- 240 a year, two per bracket.
- The bracket holds a vertical swivel tube, 45 mm outside, in front of a wall plate. This part ties the tube to the back plate.
- Datum: the tube's axis, and the part's own flat face toward the bracket's middle.
- The back plate's front face is 97.2 mm from the axis. It is 96 mm wide and ends 56 mm beyond the datum face. A window in it, 68 mm wide and central, runs from 11 to 31 mm beyond the datum face; the wall plate behind is open too, 84 mm wide, as far as 26 mm beyond that face.
- Two M8 screws, with 16 mm washers, pass through at 33 mm to each side and 42 mm beyond the datum face. They are tightened from the front.
- A 4.8 mm upright web meets the datum face on the centre line, between tube and back plate.
- Load: up to 8.8 kN in the part's plane, pulling the tube from the wall or pushing it back; the web shares it.
- On the lower of the two, a small boss is also welded to the face away from the datum.
- Damp air. One welder does all the joints.

The part has to surround a tube and still offer a face to two screws 42 mm away, so one sheet with one bend does both. It is S235, 4.76 mm thick, laser-cut and bent to an inner radius of 6 mm, which saves a weld at the back plate.

The tube's hole is 45.4 mm, 0.2 mm clear all round for fitting up. The plan is 90 mm wide at the bend and narrows to 64 mm at a rounded tip, 40 mm in front of the axis. Beside the hole 13.8 mm is left on each side. If that section took the whole load, it would see 8,800/(2 × 13.8 × 4.76) = 67 MPa.

The flange stands 54 mm high, which leaves 12 mm beyond the screws' centres for the washers. It bends under the screws' pull, and beside the back plate's window only 11 mm of its width is backed at each side, so it relies on the web. The screws are 39.6 mm from the middle of the sheet that pulls. Held from turning at both ends of that lever, the flange alone would see 8,800 × 39.6/2/(90 × 4.76²/6) = 513 MPa under the whole load, against a yield of 235 MPa. So the web has to take over half of the load, but it can only hand it to the back plate, which is as thick and hangs on the same screws. Beside its window 14 mm is left at each side. Held in the same way, with the window's edges 10 mm from the middle of the lever, the back plate would see 4,400 × 10/(28 × 4.76²/6) = 416 MPa there under half the load.

So the part as drawn misses its load. It needs two gussets of the same sheet, 35 mm along the flat and 35 mm up the flange, welded into the inside of the bend at 18 mm to each side of the centre line, clear of the washers. Even alone under the whole load they would see 8,800 × 39.6/(2 × 4.76 × 35²/6) = 179 MPa. A load test of a first bracket should confirm that before the others are made.

CAD program (FreeCAD, mm):

```python
"""Rib."""

import math
import FreeCAD as App
import Part
from FreeCAD import Vector

SHEET_5 = 4.76
CLEAR = {3: 3.4, 4: 4.5, 5: 5.5, 6: 6.6, 8: 9, 10: 11, 12: 14, 16: 16.5}  # clearance holes
WALL_X = 102
BRACKET_SCREW_Y, BRACKET_SCREW_Z = 33, 86
RIB_Z, RIB_W, RIB_TIP_W, RIB_TIP, RIB_TIP_R, RIB_BEND, RIB_TOP = 44, 90, 64, 40, 28, 6, 98
TUBE_D = 45
BACK_X = WALL_X - SHEET_5
X = Vector(1, 0, 0)
OVER = 1  # overrun of the cutting shapes


def outline(corners):
    """A face through corners (x, y), rounded where one is given as (x, y, radius)."""
    points = [Vector(c[0], c[1], 0) for c in corners]
    stops = []
    for i, corner in enumerate(corners):
        p = points[i]
        if len(corner) == 3:
            radius = corner[2]
            a = (points[i - 1] - p).normalize()
            b = (points[(i + 1) % len(points)] - p).normalize()
            half = a.getAngle(b) / 2
            reach = radius / math.tan(half)
            middle = p + (a + b).normalize() * (radius / math.sin(half) - radius)
            stops.append((p + a * reach, middle, p + b * reach))
        else:
            stops.append((p,))
    edges = []
    for i, stop in enumerate(stops):
        edges.append(Part.LineSegment(stops[i - 1][-1], stop[0]).toShape())
        if len(stop) == 3:
            edges.append(Part.Arc(*stop).toShape())
    return Part.Face(Part.Wire(edges))


RIB_BEND_X = BACK_X - SHEET_5 - RIB_BEND


def rib_plan(end):
    """The rib's plan, as far as end."""
    half = [(end, RIB_W / 2), (RIB_BEND_X - 12, RIB_W / 2), (-RIB_TIP, RIB_TIP_W / 2, RIB_TIP_R)]
    return outline(half + [(c[0], -c[1], *c[2:]) for c in half[::-1]])


high, inner = RIB_TOP - RIB_Z, BACK_X - SHEET_5

section = outline([
    (-RIB_TIP - OVER, 0),
    (BACK_X, 0, RIB_BEND + SHEET_5),
    (BACK_X, high),
    (inner, high),
    (inner, SHEET_5, RIB_BEND),
    (-RIB_TIP - OVER, SHEET_5),
])
section.rotate(Vector(0, 0, 0), X, 90)
section.translate(Vector(0, -RIB_W / 2 - OVER, 0))
piece = section.extrude(Vector(0, RIB_W + 2 * OVER, 0))

plan = rib_plan(BACK_X + OVER)
plan.translate(Vector(0, 0, -OVER))
piece = piece.common(plan.extrude(Vector(0, 0, high + 2 * OVER)))

holes = [Part.makeCylinder(TUBE_D / 2 + 0.2, high + 2 * OVER, Vector(0, 0, -OVER))]
for y in (-BRACKET_SCREW_Y, BRACKET_SCREW_Y):
    at = Vector(inner - OVER, y, BRACKET_SCREW_Z - RIB_Z)
    holes.append(Part.makeCylinder(CLEAR[8] / 2, SHEET_5 + 2 * OVER, at, X))
for hole in holes:
    piece = piece.cut(hole)

result = piece.removeSplitter()
Part.show(result)
```
